A robot's turning head is an upright front panel on a small floor, with a range sensor between. A side piece on each side must keep the panel square to the floor. Measure x forward from the pan axis and z up from the floor's underside.
- The panel is a 3 mm sheet, from x 8 to 11, 52 mm wide and 35 mm high. Each side edge has three notches, 3 mm deep and 5 mm tall, at z 9.8, 19.1 and 28.3.
- The floor is a 3 mm sheet from x -7.5 to 8. Each side edge has one notch, 3 mm deep and 5 mm long, at x 0.8.
- The sensor's board reaches 22.5 mm to each side of the middle.
- The head weighs about 15 g, but pupils will knock it. They assemble it themselves.
- 4,000 a year.

The piece is a flat gusset, laser cut from 3 mm plywood. That fills the notches' depth and leaves 0.5 mm beside the sensor's board. Its outline is nearly a triangle: tall against the panel, where the leverage is, and low at the back.

Two plain fingers, 4.7 mm tall, enter the panel's lower notches with 0.3 mm of play. Plain fingers alone would let the panel fall forward until the glue sets. So the top finger ends in a rounded lobe, 5.7 mm across, which hooks over the panel's front. A second lobe hooks under the floor in the same way.

Because the notches are open at the sides, the piece slides in sideways and the lobes need no flexing. Their necks are 0.3 mm longer than the sheet is thick, since plywood varies. Once glued, the three pieces brace one another.

The part in CadQuery (millimetres):

```python
"""Head cheek, drawn flat: x is forward from the pan axis, y is up from the floor's underside (the brief's z), and z is the sheet's thickness."""

import cadquery as cq

PLY = 3
CUT_PLAY = 0.3
FACE_X = 8
FLOOR_BACK = -7.5
FINGER = 4.7
CHEEK_FINGERS, CHEEK_LOBE_Z, CHEEK_FOOT_X = (9.8, 19.1), 28.3, 0.8

top, half, lobe = CHEEK_LOBE_Z + FINGER / 2, FINGER / 2, 0.5
front, under = FACE_X + PLY + CUT_PLAY, -CUT_PLAY

cheek = (
    cq.Workplane("XY")
    .polyline([(FLOOR_BACK + PLY, PLY), (FACE_X, PLY), (FACE_X, top), (FACE_X - 0.8, top), (FLOOR_BACK + PLY, PLY + 2)])
    .close()
    .extrude(PLY)
    .pushPoints([(FACE_X + PLY / 2, z) for z in CHEEK_FINGERS])
    .rect(PLY, FINGER)
    .extrude(PLY)
)

# two lobes hook over the face and under the floor, on necks that take a thick sheet
necks = (
    cq.Workplane("XY")
    .moveTo((FACE_X + front) / 2, CHEEK_LOBE_Z)
    .rect(front - FACE_X, FINGER)
    .moveTo(CHEEK_FOOT_X, (under + PLY) / 2)
    .rect(FINGER, PLY - under)
    .extrude(PLY)
)
nose = (
    cq.Workplane("XY")
    .moveTo(front, top + lobe)
    .threePointArc((front + 2.4, CHEEK_LOBE_Z), (front, top - FINGER - lobe))
    .close()
    .extrude(PLY)
)
heel = (
    cq.Workplane("XY")
    .moveTo(CHEEK_FOOT_X - half - lobe, under)
    .threePointArc((CHEEK_FOOT_X, under - 2.4), (CHEEK_FOOT_X + half + lobe, under))
    .close()
    .extrude(PLY)
)

result = cheek.union(necks).union(nose).union(heel)
```
